A servo drive's front needs a printed key panel that fitters press with a fingertip. It lies in a recess 38.5 wide, 34.1 high and 0.45 mm deep. From the recess's centre, right and up in mm, six switches sit at x −12.4 and −3.1, y 2.5, −5.4 and −13.3. Their 2.6 mm round tips stand 0.35 above the recess floor and click after 0.25 of travel. The panel must leave clear a 34 × 8 digit display at 0.3, 11; a 3 mm square lamp at 3.8, −13.3; and a USB socket 3.9 wide and 7.7 high at 11, −9.2, with room for its plug's shell. The display and the lamp end level with the recess floor; the socket stands 0.55 above it. Air in the cabinet reaches 40 °C. We need 20,000 a year.

The panel has to yield over six switches yet lie flat elsewhere, so I use polycarbonate film 0.3 mm thick, embossed warm. On adhesive 0.05 mm thick, it sits 0.45 − 0.3 − 0.05 = 0.1 mm below the recess's rim, which protects its edge from being picked up.

Each key is a pillow 8.4 × 6 mm at the foot, raised 0.5 mm with 45° walls. With the adhesive, its underside is 0.5 + 0.05 − 0.35 = 0.2 mm above the switch tip, so the switch isn't preloaded, and it clicks after 0.2 + 0.25 = 0.45 mm of press. If a switch stands a little high, the thin film gives.

The outline is 38.2 × 33.8 mm, 0.15 mm clear all round. The windows are cut after embossing, so that forming can't shift them. The display and lamp windows match their parts, and the USB window is 0.5 mm larger on each side. Adhesive behind the flat areas holds it.

The model, in build123d:

```python
"""Overlay. The recess's centre is at PANEL_AT, not at the origin; X runs right, Y up, and Z outward from the film's back at z = 0."""

import math
from build123d import *

PANEL_AT = (20, 142.2)
PANEL_SIZE = (38.2, 33.8)
OVERLAY_T = 0.3
DIGITS_AT = (20.3, 153.2)
DIGITS_SIZE = (34, 8)
KEY_SIZE = (8.4, 6)
KEY_RISE = 0.5
KEYS = [(x, z) for z in (144.7, 136.8, 128.9) for x in (7.6, 16.9)]
LAMP_AT, LAMP_SIZE = (23.8, 128.9), 3
USB_AT, USB_SIZE = (31, 133), (3.9, 7.7)  # mini USB B


def corner_arc(before, corner, after):
    """Start, middle and end of the arc that rounds a corner (x, y, radius); a sharp corner gives itself."""
    at = Vector(corner[:2])
    if len(corner) < 3 or not corner[2]:
        return [at]
    back, on = (Vector(before[:2]) - at).normalized(), (Vector(after[:2]) - at).normalized()
    half, radius = math.radians(back.get_angle(on) / 2), corner[2]
    reach = radius / math.tan(half)
    return [at + back * reach, at + (back + on).normalized() * (radius / math.sin(half) - radius), at + on * reach]


def outline(corners):
    """A sketch through corners (x, y) or (x, y, radius)."""
    arcs = [corner_arc(corners[k - 1], c, corners[(k + 1) % len(corners)]) for k, c in enumerate(corners)]
    with BuildSketch() as shape:
        with BuildLine():
            for arc, following in zip(arcs, arcs[1:] + arcs[:1]):
                if len(arc) == 3:
                    ThreePointArc(*arc)
                Line(arc[-1], following[0])
        make_face()
    return shape.sketch


def box_corners(x0, y0, x1, y1, radius=0):
    return [(x0, y0, radius), (x1, y0, radius), (x1, y1, radius), (x0, y1, radius)]


def centred(at, size, radius=0):
    return box_corners(at[0] - size[0] / 2, at[1] - size[1] / 2, at[0] + size[0] / 2, at[1] + size[1] / 2, radius)


def level(z):
    return Plane.XY.offset(z)


WINDOWS = [(DIGITS_AT, DIGITS_SIZE, 1.2), (USB_AT, (USB_SIZE[0] + 1, USB_SIZE[1] + 1), 1), (LAMP_AT, (LAMP_SIZE, LAMP_SIZE), 0.6)]
KEY_TOP = (KEY_SIZE[0] - 2 * KEY_RISE, KEY_SIZE[1] - 2 * KEY_RISE, 1)


def key_pillows(z):
    """The six embossed keys, rising from z with walls at 45 degrees."""
    with BuildPart() as pillows:
        with BuildSketch(level(z)):
            with Locations(*KEYS):
                RectangleRounded(*KEY_SIZE, KEY_TOP[2] + KEY_RISE)
        extrude(amount=KEY_RISE, taper=45)
    return pillows.part


with BuildPart() as overlay:
    extrude(outline(centred(PANEL_AT, PANEL_SIZE)), OVERLAY_T)
    add(key_pillows(OVERLAY_T))
    add(key_pillows(0), mode=Mode.SUBTRACT)
    for window in WINDOWS:
        extrude(outline(centred(*window)), OVERLAY_T, mode=Mode.SUBTRACT)

result = overlay.part
```
